The operator of a test rig turns a lead screw by hand to move a carriage sideways.

- Shaft end: 19 mm diameter, with a 6 mm cross hole 10 mm from its tip. The tip must not stand out.
- A bought revolving handle has an M10 stud, 13 mm long, and a 16 mm shoulder.
- Turning takes up to 5 N m; the hand should feel no more than 50 N.
- Someone may push with 100 N against the end of travel.
- A post's face lies 30 mm inboard of the crank; the crank sweeps past it.
- No play on the shaft, even after years of turning both ways.
- 10 a year.

At 50 N the arm must be at least 100 mm long. I make it 140 mm, which brings the effort down to 36 N.

The crank is a flat arm, 20 mm thick, so the shaft's tip ends flush and the cross hole falls at mid-thickness. A 6 mm pin through hub and shaft carries the torque. At 100 N that is 14 N m, or 0.74 kN at each side of the shaft and 26 MPa in the pin. Reamed holes alone don't rule out play: the hub has to slide onto the shaft, and an m6 pin in H7 holes can be up to 0.008 mm loose. Retaining compound on shaft and pin fills both gaps and leaves none.

The hub's radius is 20 mm, for 10.5 mm of wall round the shaft. The eye's is 13 mm, for 8 mm round the M10 thread. Straight tangents join the two. C45 keeps thread and pin hole tight. Ten a year are milled from block, since a forging or casting would need its own tool.

The part in build123d (millimetres):

```python
"""Crank."""

from dataclasses import dataclass
from functools import cache
from math import radians, tan
from build123d import *

Y = Vector(0, 1, 0)
Z = Vector(0, 0, 1)
EXTENSION_D = 19
CRANK_R = 140
CRANK_T = 20
CRANK_HUB = 20
CRANK_EYE = 13
PITCH = {4: 0.7, 5: 0.8, 6: 1, 8: 1.25, 10: 1.5, 12: 1.75, 16: 2, 20: 2.5}
LEAD_IN, DRILL_POINT = 0.5, 140
RAMP_ANGLE = 20


@dataclass(frozen=True)
class Drilling:
    """A hole from `at` into the face that looks along `out`; kind is drill, tap, ream or bore. ramps: for seals, at the mouth and the far end."""
    at: Vector
    out: Vector
    kind: str
    d: float
    depth: float
    through: bool = False
    recess: tuple = (0, 0)
    fine: float = 0
    ramps: tuple = (0, 0)

    @property
    def pitch(self):
        return self.fine or PITCH[self.d]

    @property
    def drill_d(self):
        return round(self.d - self.pitch + 0.01, 1) if self.kind == "tap" else self.d - 0.2 * (self.kind == "ream")

    @property
    def drill_depth(self):
        return self.depth + (3 * self.pitch if self.kind == "tap" else 1 * (self.kind == "ream"))

    @property
    def seat(self):
        """Where a screw's head bears."""
        return Plane(self.at - self.out * self.recess[1], z_dir=self.out).location


def ramp_length(rise):
    return rise / tan(radians(RAMP_ANGLE))


def holes(kind, d, depth, out, level, spots, **more):
    """Equal holes in the face at `level` along `out`; spots give the two other coordinates, in the order x, y, z."""
    k = [abs(v) for v in out].index(1)
    return [Drilling(Vector(*p[:k], level, *p[k:]), out, kind, d, depth, **more) for p in spots]


CRANK_HOLES = (holes("ream", EXTENSION_D, CRANK_T, Z, CRANK_T, [(0, 0)], through=True)
               + holes("tap", 10, CRANK_T, Z, CRANK_T, [(CRANK_R, 0)], through=True)
               + holes("ream", 6, 2 * CRANK_HUB, Y, CRANK_HUB, [(0, CRANK_T / 2)], through=True))


def spin(points, mode=Mode.ADD, plane=Plane.XZ):
    """Revolves an outline of (radius, height) about the plane's upright axis."""
    with BuildSketch(plane) as section:
        Polygon(*points, align=None)
    revolve(section.sketch, Axis(plane.origin, plane.y_dir), mode=mode)


def hole_section(h):
    r, (recess_d, sunk), lead = h.d / 2, h.recess, LEAD_IN * (h.kind != "drill")
    (rise, run), (far_rise, far_run) = ((ramp, ramp_length(ramp)) if ramp else (lead, lead) for ramp in h.ramps)
    mouth = [(recess_d / 2, 0), (recess_d / 2, -sunk), (r, -sunk)] if sunk else [(r + rise, 0), (r, -run)] if lead else [(r, 0)]
    if h.through or h.kind == "bore":
        end = [(r, far_run - h.depth), (r + far_rise, -h.depth)] if h.through and h.kind == "bore" else [(r, -h.depth)]
        return (0, 0), *mouth, *end, (0, -h.depth)
    step = [(r, -h.depth), (h.drill_d / 2, -h.depth)] if lead else []
    return (0, 0), *mouth, *step, (h.drill_d / 2, -h.drill_depth), (0, -h.drill_depth - h.drill_d / 2 / tan(radians(DRILL_POINT / 2)))


@cache
def hole_room(section):
    with BuildPart() as room:
        spin(section)
    return room.part


def drill(table):
    if table:
        add([Plane(h.at, z_dir=h.out).location * hole_room(hole_section(h)) for h in table], mode=Mode.SUBTRACT)


def crank_outline():
    lean = (CRANK_HUB - CRANK_EYE) / CRANK_R
    (ax, ay), (bx, by) = ((x + r * lean, r * (1 - lean ** 2) ** 0.5) for x, r in ((0, CRANK_HUB), (CRANK_R, CRANK_EYE)))
    with BuildSketch() as outline:
        with BuildLine():
            ThreePointArc((ax, ay), (-CRANK_HUB, 0), (ax, -ay))
            Line((ax, -ay), (bx, -by))
            ThreePointArc((bx, -by), (CRANK_R + CRANK_EYE, 0), (bx, by))
            Line((bx, by), (ax, ay))
        make_face()
    return outline.sketch


outline = crank_outline()
thickness = CRANK_T
table = CRANK_HOLES

with BuildPart() as piece:
    extrude(outline, thickness, dir=Z)
    drill(table)

result = piece.part
```
